A belt and its motor sit inside the elbow of a robot arm, behind a window of 166 × 52 mm through which a fitter sets the belt. The part wanted closes this window against coolant mist and comes off for service. The milled face round the window is 194 × 94 mm and has six M4 threads in two rows 78 mm apart, 85 mm from one to the next; a 1 mm rubber gasket, pressed to 0.8 mm, lies between. Screw heads inside come within 1.2 mm of the milled face. The part rides on the moving arm, so its weight counts. Yearly need: 400.

With screw heads 1.2 mm behind the face and 0.8 mm of gasket, there is 2 mm of free depth. That rules out ribs or a dished shape on the inside, so the cover is a flat sheet and gets its stiffness from thickness alone.

It is 4 mm aluminium 5052-H32, 192 × 92 mm, and weighs 192 × 92 × 4 mm³ × 2.7 g/cm³ = 0.19 kg. The same plate in steel would add 0.36 kg to the elbow.

The outline leaves 1 mm of the milled face showing all round and covers a gasket land 13 mm wide at the ends and 20 mm at the sides. Six 4.5 mm holes match the threads, including one in the middle of each long side, where the sheet would otherwise lift. Corners are rounded to 6 mm. Laser cutting makes all of it in one pass, without tools; paint follows.

The part in CadQuery (millimetres):

```python
"""Hatch. x and y are measured from the elbow joint's axis; the window's middle is HATCH_CENTRE. The outer face is z = 0, the gasket's side z = 4."""

import cadquery as cq

CLEAR = {3: 3.4, 4: 4.5, 5: 5.5, 6: 6.6, 8: 9, 10: 11, 12: 13.5, 16: 18}  # clearance holes

HATCH_CENTRE = (155, -19)
HATCH = (192, 92)
HATCH_SHEET = 4
HATCH_CORNER = 6
HATCH_SPOTS = [(HATCH_CENTRE[0] + x, HATCH_CENTRE[1] + y) for x in (-85, 0, 85) for y in (-39, 39)]


def make_hatch():
    return (
        cq.Workplane("XY")
        .center(*HATCH_CENTRE)
        .rect(*HATCH)
        .extrude(HATCH_SHEET)
        .edges("|Z")
        .fillet(HATCH_CORNER)
        .cut(cq.Workplane("XY").pushPoints(HATCH_SPOTS).circle(CLEAR[4] / 2).extrude(HATCH_SHEET))
    )


result = make_hatch()
```
